Forearm for a 10 kg robot, 800 a year. Measure forward from its rear face, along the axis it rolls about.

- Rear: a collar 118 across with an 83.96 spigot, 4 high, and eight M5 threads on a 104 circle. Wires enter on the axis.
- Wrist axis: crosswise at 471. The wrist is 96 wide and, when bent, swings back 72 behind this axis.
- Wrist reducer, on one side: flange 93 across, seated 58 from the middle, pilot 72 reaching inward, eight M5 screws on an 82 circle.
- Wrist bearing, on the other side: outside 90, lying 54 to 64 from the middle. The reducer locates the wrist.
- Motor: 60 square, 104 long, lying across at 337.5. Its plate, 70 × 86, is screwed on 61 from the middle, on the reducer's side, by four M4 at ±22 along and ±38 up.
- Belt, from motor to reducer, outside that flank: to tighten it the plate slides 3 each way. The plate's middle lies 3 behind the motor's axis. A block on two M4 at 286, ±13 up, draws it back.
- Covers, one on each flank, keep the mist out of the windows. Each is screwed on 70 from the middle by seven M4: at 276, ±41 up; at 349, ±51.5; at 443, ±52; and at 523.5, level with the axis.
- Wires to the wrist leave by the window on the bearing's side, through two clips on M4 at 313 and 367, 39 down.
- Zero slots, for a 4 mm key: one in the rear flange's rim, on the reducer's side, its floor 57.5 from the roll axis, in line with the collar's; one in the top of the reducer's cheek, its floor 50 above the wrist axis, in line with the wrist's.

At worst it sees 412 N m of bending and 98 of twist, in coolant mist.

Wires and motor lie inside, so the forearm is a hollow casting: A356 in sand over a core, as light as its joints need and cheap to tool for 800 a year.

The neck is a round tube 91 mm across with a wall of about 5. The full 412 N m gives 412,000 / 27,500 = 15 MPa there. It then widens to 140 mm for the motor, with windows in both flanks for the motor and its plugs.

The front is a fork with cheeks 20 thick and a gap of 100, which leaves the wrist 2 mm each side. Its root lies 88 behind the wrist axis, clear of the swing. One cheek has the reducer's 72 mm seat. The other is bored to 90.02, so that the bearing's outer ring can slide and does not fight the reducer.

At the rear the M5 heads sit in scallops on an 11 mm flange. Flutes run forward from them, so screw and key go in straight.

The part in CadQuery (millimetres):

```python
"""Forearm. x runs forward along the roll axis (J4) and counts from the elbow's axis: the rear face is at x = 165, the wrist axis (J5) at x = 636.
y points to the wrist reducer's side, and z up."""

import math
import cadquery as cq


def polar(radius, *angles):
    return [(radius * math.cos(math.radians(a)), radius * math.sin(math.radians(a))) for a in angles]


def circle_of(count, diameter, start=0.0):
    return polar(diameter / 2, *(start + 360 * k / count for k in range(count)))


def both_sides(*points):
    return [(x, side * y) for x, y in points for side in (1, -1)]


def facing(way, x=0.0, y=0.0, z=0.0):
    """The plane through a point that looks along +X, -Y and so on."""
    normal = tuple(float(way[0] + "1") * (way[1] == axis) for axis in "XYZ")
    return cq.Plane(origin=(x, y, z), xDir=(0, 1, 0) if way[1] == "X" else (1, 0, 0), normal=normal)


class Holes:
    def __init__(self, plane, points, d, depth, kind="drill", through=False):
        self.plane, self.points = plane, points
        self.d, self.depth = d, depth
        self.kind, self.through = kind, through


class Seat:
    def __init__(self, plane, steps):
        self.plane, self.steps = plane, steps


class Slot:
    # along its floor's x axis; the length lies between its round ends
    def __init__(self, floor, length, depth, width=4):
        self.floor, self.length, self.depth, self.width = floor, length, depth, width


PITCH = {3: 0.5, 4: 0.7, 5: 0.8, 6: 1.0, 8: 1.25, 10: 1.5, 14: 2.0}
CLEARANCE = {3: 3.4, 4: 4.5, 5: 5.5, 6: 6.6, 8: 9, 10: 11, 14: 15.5}
LEAD_IN = 0.5
STOCK = 3  # on cast faces that are machined
DRAFT = 1.5
SLOPE = math.tan(math.radians(DRAFT))
HOUSING_PLAY = 0.02
ELBOW_OFFSET = 140
FOREARM = 636
WAVE_20_OD, WAVE_20_PCD, WAVE_20_THREAD, WAVE_20_PILOT = 93, 82, 5, 72
J5_BEARING = (70, 90, 10)
J5_CENTRES = 133.5
ELBOW_NOSE = 148
J4_ZERO = Slot(facing("+Y", ELBOW_NOSE - 4, 57.5, ELBOW_OFFSET), 16, 7)
FOREARM_ROOT = 165
ROOT_T = 11
FOREARM_WALL = 5
FORK_OUTER, FORK_INNER, FORK_ROOT, FORK_R = 70, 50, 548, 60
FOREARM_ROWS = [(FOREARM_ROOT - STOCK, 59, 59, 59, 59), (177, 58, 58, 58, 58), (204, 49, 49, 49, 49), (266, 45.5, 45.5, 45.5, 45.5), (340, 47, 45, 46, 44),
                (380, 57, 47, 44, 39),
                (412, 71, 52, 34, 24), (445, 73, 57, 18, 11), (500, 73, FORK_R, 5, 3), (FOREARM, 73, FORK_R, 5, 3)]
FOREARM_RIB = [(186, 47, 4), (215, 52, 6), (290, 51.5, 6.5), (360, 51.5, 5), (385, 50, 4)]  # x, reach, half thickness
FLARE_X, FLARE_WALL = FOREARM_ROWS[5][0], 9  # the flanks are thicker here, so that the hollow widens no sooner than the outside
ROOT_SEAT = Seat(facing("-X", FOREARM_ROOT), [(84, 5, True)])
ROOT_HOLES = Holes(ROOT_SEAT.plane, circle_of(8, 104, 22.5), CLEARANCE[5], ROOT_T, through=True)
SCALLOP, SCALLOP_CORNER = (14, 14.5, 5.5), 3  # round each screw head: length, width, floor below the screw's axis
FLUTE_D, FLUTE_END = 10, 240  # from each scallop a flute runs out along the neck, so that screw and key come in straight
J5_MOTOR_X = FOREARM - J5_CENTRES
BELT_FLOOR, J5_FLANGE = 61, 58
WINDOWS = [(facing("-Y", 485, -FORK_OUTER), (106, 66)), (facing("+Y", 502, FORK_OUTER), (72, 65))]  # for the plugs and for the motor
RECESSES = [(facing("+Y", 500, FORK_OUTER), (78, 88)), (facing("+Y", 452, FORK_OUTER), (44, 42))]  # for motor plate and tensioner
CHEEK_POCKETS, CHEEK_POCKET = [facing(way, 566, y) for way, y in (("-Y", -FORK_OUTER), ("+Y", FORK_OUTER))], ((38, 92), 9, 14)  # they save weight
TIE_BRIDGE = (398, -7, 28)
J5_SEAT = Seat(facing("+Y", FOREARM, FORK_OUTER), [(WAVE_20_OD + 1, FORK_OUTER - J5_FLANGE, False), (WAVE_20_PILOT, FORK_OUTER - FORK_INNER, True)])
J5_CASE_HOLES = Holes(facing("+Y", FOREARM, J5_FLANGE), circle_of(8, WAVE_20_PCD, 22.5), WAVE_20_THREAD, J5_FLANGE - FORK_INNER, "tap", True)
J5_IDLE_SEAT = Seat(facing("-Y", FOREARM, -FORK_OUTER),
                    [(J5_BEARING[1] + HOUSING_PLAY, FORK_OUTER - FORK_INNER, True)])  # the bearing floats; the reducer locates the wrist
FOREARM_ZEROS = [Slot(facing("+Y", FOREARM_ROOT + 7, J4_ZERO.floor.origin.y), 22, 2),
                 Slot(cq.Plane(origin=(FOREARM, FORK_INNER + 1, 50), xDir=(0, 1, 0), normal=(0, 0, 1)), 10, FORK_R - 49)]
J5_PLATE_HOLES = Holes(facing("+Y", J5_MOTOR_X, BELT_FLOOR), both_sides((-22, 38), (22, 38)), 4, 11, "tap", True)
WIRE_CLIP_HOLES = Holes(facing("-Y", y=-FORK_OUTER), [(478, -39), (532, -39)], 4, 9, "tap")
TENSIONER_HOLES = Holes(facing("+Y", 451, BELT_FLOOR), both_sides((0, 13)), 4, 10, "tap", True)
OVAL_SCREWS = both_sides((-195, 41), (-122, 51.5), (-28, 52)) + [(52.5, 0)]
OVAL_HOLES = [Holes(facing(way, FOREARM, y), OVAL_SCREWS, 4, 8, "tap") for way, y in (("-Y", -FORK_OUTER), ("+Y", FORK_OUTER))]


def round_corner(start, corner, end):
    """A circular arc, stretched so that it leaves one side of the corner at start and meets the other at end."""
    a, b = start - corner, end - corner
    turn = (corner - start).getAngle(b)
    first, last = cq.Vector(-1, 0), cq.Vector(math.cos(turn), math.sin(turn))
    middle = (first + last) * (0.5 / (1 + math.cos(turn / 2)))
    across = a * (1 / math.tan(turn)) + b * (1 / math.sin(turn))
    stretch = cq.Matrix([[-a.x, across.x, 0, corner.x], [-a.y, across.y, 0, corner.y], [0, 0, 1, 0]])
    return cq.Edge.makeThreePointArc(first, middle, last).transformGeometry(stretch)


def rounded(corners, at):
    """A closed outline through corners (x, y, before, after), each rounded over these lengths of its two sides."""
    points = [cq.Vector(c[0], c[1]) for c in corners]
    before, after = [c[2] if len(c) > 2 else 0 for c in corners], [c[-1] if len(c) > 2 else 0 for c in corners]
    sides = []
    for k, start in enumerate(points):
        n = (k + 1) % len(points)
        run = points[n] - start
        share = min(1, 0.96 * run.Length / max(after[k] + before[n], 1e-9))
        sides.append((start + run.normalized() * (after[k] * share), points[n] - run.normalized() * (before[n] * share)))
    edges = []
    for k, (start, end) in enumerate(sides):
        if before[k]:
            edges.append(round_corner(sides[k - 1][1], points[k], start))
        edges.append(cq.Edge.makeLine(start, end))
    return cq.Wire.assembleEdges(edges).moved(cq.Location(at))


def mirrored(corners):
    """The corners of one side, followed by those of the other."""
    return corners + [(c[0], -c[1], *c[:1:-1]) for c in corners[::-1] if c[1]]


def flowing(rows, count):
    """Rows at even steps, on curves that pass through the given ones without overshooting them."""
    steps = [math.dist(a[:4], b[:4]) for a, b in zip(rows, rows[1:])]
    rates = [[(v - u) / h for u, v in zip(a, b)] for a, b, h in zip(rows, rows[1:], steps)]
    slopes = [rates[0], *([2 * p * q / (p + q) if p * q > 0 else 0 for p, q in zip(a, b)] for a, b in zip(rates, rates[1:])), rates[-1]]
    out = []
    for i in range(count):
        s, k = i * sum(steps) / (count - 1), 0
        while k < len(steps) - 1 and s > steps[k]:
            s, k = s - steps[k], k + 1
        t, h = s / steps[k], steps[k]
        out.append([(1 + 2 * t) * (1 - t) ** 2 * a + t * (1 - t) ** 2 * h * p + t * t * (3 - 2 * t) * b + t * t * (t - 1) * h * q
                    for a, b, p, q in zip(rows[k], rows[k + 1], slopes[k], slopes[k + 1])])
    return out


def turned(profile):
    """A solid of revolution about the z axis, through corners (radius, height)."""
    return cq.Workplane("XZ").polyline(profile).close().revolve(360, (0, 0, 0), (0, 1, 0)).val()


def block(at, size, radius, depth, lift=0.0):
    """A block with round corners that goes in from this plane, or from a height above it."""
    outline = cq.Sketch().rect(*size).vertices().fillet(radius)
    return cq.Workplane(at).workplane(offset=lift).placeSketch(outline).extrude(-depth)


def drill(holes):
    """The room of a pattern of holes. The drill runs three pitches past a blind thread, and leaves its point in a blind hole."""
    r, end = holes.d / 2, -holes.depth - 0.5 * holes.through
    profile = [(0, 0.5), (r, 0.5), (r, end), (0, end)]
    if holes.kind == "tap" and not holes.through:
        pitch = PITCH[holes.d]
        profile[3:] = [(r - pitch / 2, end), (r - pitch / 2, end - 3 * pitch), (0, end - 3 * pitch - 0.36 * (r - pitch / 2))]
    tool = turned(profile)
    return cq.Workplane(holes.plane).pushPoints(holes.points).eachpoint(lambda loc: tool.moved(loc), True)


def bore(seat):
    """The room of a stepped seat; a fitted step has a lead-in."""
    profile, top = [(0, 0.5), (seat.steps[0][0] / 2 + LEAD_IN * seat.steps[0][2], 0.5)], 0
    for diameter, depth, fitted in seat.steps:
        r = diameter / 2
        profile += [(r + LEAD_IN, -top), (r, -top - LEAD_IN), (r, -depth)] if fitted else [(r, -top), (r, -depth)]
        top = depth
    return turned(profile + [(0, -top)]).moved(cq.Location(seat.plane))


def mill_slot(slot):
    return cq.Workplane(slot.floor).slot2D(slot.length + slot.width, slot.width).extrude(slot.depth + 0.5)


def forearm_section(x, half, high, across, upward):
    lean = SLOPE * high
    return rounded(mirrored([(half, 0), (half - lean, high, upward, across), (lean - half, high, across, upward), (-half, 0)]), facing("+X", x))


def forearm_skin():
    last = FOREARM_ROWS[-1]
    tip = [(FOREARM + x, last[1], z, *last[3:]) for x, z in polar(FORK_R, 80, 70, 60, 50, 40, 30, 20, 12, 6)]
    skin = cq.Solid.makeLoft([forearm_section(*row) for row in flowing(FOREARM_ROWS + tip, 48)])
    # the rib on each flank, and the gap of the fork
    rib = cq.Solid.makeLoft([rounded(mirrored([(reach, 0), (reach - 0.5, half, 2), (reach - 16, half + 9), (16 - reach, half + 9),
                                               (0.5 - reach, half, 2), (-reach, 0)]), facing("+X", x))
                             for x, reach, half in flowing(FOREARM_RIB, 9)])
    gap = cq.Solid.makeLoft([rounded(mirrored([(FORK_ROOT - k, FORK_INNER + k, 6), (FOREARM + 80, FORK_INNER + k)]), facing("+Z", z=z))
                             for z, k in ((-70, 1.4), (0, 0), (70, 1.4))], True)
    return cq.Workplane(obj=skin).union(rib).cut(gap)


def forearm_room():
    wall = FOREARM_WALL
    rows = [(FOREARM_ROOT - 10, 38, 38, 38, 38), (215, 40, 40, 40, 40)]
    rows += [(x, min(half - (FLARE_WALL if x == FLARE_X else wall), BELT_FLOOR - 9), high - wall, max(across - wall, 8), max(upward - wall, 8))
             for x, half, high, across, upward in FOREARM_ROWS[3:-1]]
    rows += [(FORK_ROOT - 8, *rows[-1][1:])]
    room = cq.Workplane(obj=cq.Solid.makeLoft([forearm_section(*row) for row in flowing(rows, 20)]))
    for at, size in WINDOWS:
        room = room.union(block(at, size, 5, 45, lift=10))
    # a bar between two posts takes the harness's tie
    x, y, span = TIE_BRIDGE
    posts = cq.Workplane("XY", origin=(x, y, -70)).pushPoints([(-span / 2, 0), (span / 2, 0)]).circle(4).extrude(140)
    bar = cq.Workplane("YZ", origin=(x - span / 2, y, 0)).circle(3.5).extrude(span)
    return room.cut(posts).cut(bar)


def scallops():
    """The floor of the pocket round each screw head at the forearm's root."""
    x = FOREARM_ROOT + ROOT_T + SCALLOP[0] / 2
    floors = []
    for point in ROOT_HOLES.points:
        _, y, z = ROOT_HOLES.plane.toWorldCoords(point).toTuple()
        if abs(y) > abs(z):
            floors.append(facing("+Y" if y > 0 else "-Y", x, y - math.copysign(SCALLOP[2], y), z))
        else:
            floors.append(facing("+Z" if z > 0 else "-Z", x, y, z - math.copysign(SCALLOP[2], z)))
    return floors


def flute(floor):
    """The room of a ball mill that runs from a scallop along its screw's axis."""
    at = cq.Plane(origin=floor.toWorldCoords((0, 0, SCALLOP[2])), xDir=floor.zDir, normal=(1, 0, 0))
    return cq.Workplane(at).center(10, 0).slot2D(20 + FLUTE_D, FLUTE_D).extrude(FLUTE_END - at.origin.x)


forearm = forearm_skin().cut(forearm_room())
# the machined faces at the root and on both cheeks
forearm = forearm.intersect(
    cq.Workplane("XY", origin=(FOREARM_ROOT, 0, 0)).box(600, 2 * FORK_OUTER, 200, centered=(False, True, True))
)
for at in scallops():
    forearm = forearm.cut(block(at, SCALLOP[:2], SCALLOP_CORNER, 20, lift=20))
for at in scallops():
    forearm = forearm.cut(flute(at))
for at in CHEEK_POCKETS:
    forearm = forearm.cut(block(at, *CHEEK_POCKET))
for slot in FOREARM_ZEROS:
    forearm = forearm.cut(mill_slot(slot))
for at, size in RECESSES:
    forearm = forearm.cut(block(at, size, 5.5, FORK_OUTER - BELT_FLOOR))
for seat in (ROOT_SEAT, J5_SEAT, J5_IDLE_SEAT):
    forearm = forearm.cut(bore(seat))
for holes in (ROOT_HOLES, J5_CASE_HOLES, J5_PLATE_HOLES, TENSIONER_HOLES, WIRE_CLIP_HOLES, *OVAL_HOLES):
    forearm = forearm.cut(drill(holes))

result = forearm
```
